Two of these parts, 34 mm apart, make the fixed fork that anchors a steering actuator to an 80 mm square post. From the axis of the 16 mm pin, the post's face is 45 mm away; the actuator's eye is 32 mm wide and 32 mm round. The actuator's housing, which is wider than the fork, starts 20 mm from the same axis, on the side away from the post. The actuator pushes and pulls with up to 4,500 N in the plane of the parts, along a line that swings between 11 and 20 degrees from square to the post. It works outdoors on rough ground. With 12 machines a year, 24 are needed.

Each lug takes half the force, 2,250 N, and most of it runs straight into the post. The rest bends the root: 4,500 × sin 20° × 45 mm is 69 N m for the pair.

A laser-cut S355 plate of 8 mm is ample. The pin presses on it with 2,250 / (16 × 8) = 18 MPa. The outline widens from the eye to 48 mm at the post, where 35 N m on each lug makes 11 MPa of bending and the weld is longest. The tip ends 17 mm beyond the pin's axis, with 15 mm corners, and so clears the actuator's housing by nearly 2 mm when that stands at 20 degrees.

Welding two separate plates pulls their holes out of line, and the pin would then bind. Both holes are therefore bored to 16 mm in one pass after welding. Plates cut with a hole of 16 mm would leave nothing to bore, so theirs is 12 mm, which leaves 2 mm all round.

The model, in CadQuery:

```python
"""Actuator lug."""

import cadquery as cq

LIGHT = 8
CLEVIS_D = 16
BORING = 2  # left all round the hole, which is bored to CLEVIS_D after welding
LUG_REACH = 45

lug = (
    cq.Workplane("XY")
    .polyline([(-17, -17), (LUG_REACH, -24), (LUG_REACH, 24), (-17, 17)])
    .close()
    .extrude(LIGHT)
    .edges("|Z and <X")
    .fillet(15)
    .faces(">Z")
    .workplane(origin=(0, 0, LIGHT))
    .hole(CLEVIS_D - 2 * BORING)
)

result = lug
```
